A skid-steered robot drives two of its four wheels by belt. Design the axle that joins a belt pulley inside the hull to a wheel hub outside.

Distances run from the outer face of the outer bearing.

- Inboard: 6205 bearings (bore 25, width 15) at 0 to 15 and 27 to 42, with a spacer between; a pulley bush, bore 25, at 44 to 66; a wall at 81.
- Outboard: a seal for a 32 mm shaft at 1 to 7, its lip at about 3; a hub, bore 25, at 8 to 33; the wheel's centre at 27.
- The hub is held by a plate with three M5 screws on a 15 mm circle, and must be clamped endwise.
- The inner bearing and the pulley go on from the inboard end, the seal from the wheel's end.
- Torque to 60 N m. The wheel carries 510 N and skids sideways with as much, at 145 mm radius.
- Rain and mud outside. 300 a year.

A skidding wheel stresses the hub seat most: 510 × (145 + 19) = 84 N m, about 70 MPa in the keyed 25 mm section. C45 steel carries that easily. The axle is turned, its keyseats are milled, and the bearing and seal seats are ground.

The diameters follow the order of assembly. A 32 mm land carries the seal and forms the shoulder for the outer bearing. Towards the wheel it tapers to 29.2 mm, so that the seal's lip rides up without being cut; the step that remains is the stop for the hub. The bearing seat is 25.01 mm. Inboard of it the shaft drops to 24.98, so the inner bearing passes the pulley seat freely. A circlip groove behind that bearing holds the stack together.

Both ends have keyseats for 8 × 7 keys, 22 mm long. The outer end stops 0.5 mm short of the hub's face, so the end plate clamps the hub and not the axle.

CAD program (CadQuery, mm):

```python
"""Idle axle. z points outward from the robot's middle; the outer face of the outer bearing lies at z = 198."""

import math
import cadquery as cq

TAP_DRILL = {3: 2.5, 4: 3.3, 5: 4.2, 6: 5, 8: 6.8}
BEARING_D = 25
BEARING_W = 15
HOUSING_X = 156
SPACER_L = 12
INNER_BEARING_X = HOUSING_X
OUTER_BEARING_X = INNER_BEARING_X + BEARING_W + SPACER_L
SHOULDER_X = OUTER_BEARING_X + BEARING_W
SHAFT_GROOVE = 23.9
SHAFT_SLOT = 1.3
SEAL_D = 32
SEAL_LEAD_D, SEAL_LEAD_L = 29.2, 3  # the DIN 3760 cone over which the lip comes on from the wheel's end
HUB_X, AXLE_END, HUB_SEAT = 206, 230.5, 25
IDLE_START = 129
SLIP, TIGHT = 0.02, 0.01  # a keyed seat lies under its size, a k5 bearing seat over it
AXLE_KEY = (8, 7, 4, 3.3)
IDLE_KEY = (142, 22)
WHEEL_KEY = (218, 22)
END_PCD = 15
END_THREAD = 11
END_DRILL = 14


def tan(degrees):
    return math.tan(math.radians(degrees))


def turned(*profile):
    """Revolves a profile of (radius, z) points about the z axis."""
    return cq.Workplane("XZ").polyline(profile).close().revolve(360, (0, 0, 0), (0, 1, 0))


def tapped(d, thread, deep):
    """A blind tapped hole going down from the origin, with the drill's point."""
    core = TAP_DRILL[d] / 2
    return turned((0, 0), (d / 2, 0), (d / 2, -thread), (core, -thread), (core, -deep), (0, -deep - core / tan(59)))


def keyseat(shaft, key, middle, length):
    """A DIN 6885 keyseat with round ends, on the +x side of a shaft along z."""
    floor = cq.Plane(origin=(shaft / 2 - key[2], 0, middle), xDir=(0, 0, 1), normal=(1, 0, 0))
    return cq.Workplane(floor).slot2D(length, key[0]).extrude(key[1])


def axle_profile(start):
    """From the wheel end to the inner end, as (radius, z)."""
    hub, land, bearing, keyed = (HUB_SEAT - SLIP) / 2, SEAL_D / 2, (BEARING_D + TIGHT) / 2, (BEARING_D - SLIP) / 2
    slot = INNER_BEARING_X - SHAFT_SLOT
    return [(hub - 0.5, AXLE_END), (hub, AXLE_END - 0.5), (hub, HUB_X), (SEAL_LEAD_D / 2, HUB_X), (land, HUB_X - SEAL_LEAD_L), (land, SHOULDER_X),
            (bearing, SHOULDER_X), (bearing, INNER_BEARING_X), (SHAFT_GROOVE / 2, INNER_BEARING_X), (SHAFT_GROOVE / 2, slot), (keyed, slot), (keyed, start + 1), (keyed - 1, start)]


def axle_end_holes():
    hole = tapped(5, END_THREAD, END_DRILL).val()
    return (
        cq.Workplane("XY", origin=(0, 0, AXLE_END))
        .polarArray(END_PCD / 2, 60, 360, 3)
        .eachpoint(lambda loc: hole.moved(loc), True)
    )


start = IDLE_START
key = IDLE_KEY

result = (
    turned((0, AXLE_END), *axle_profile(start), (0, start))
    .cut(keyseat(BEARING_D, AXLE_KEY, *key))
    .cut(keyseat(HUB_SEAT, AXLE_KEY, *WHEEL_KEY))
    .cut(axle_end_holes())
)
```
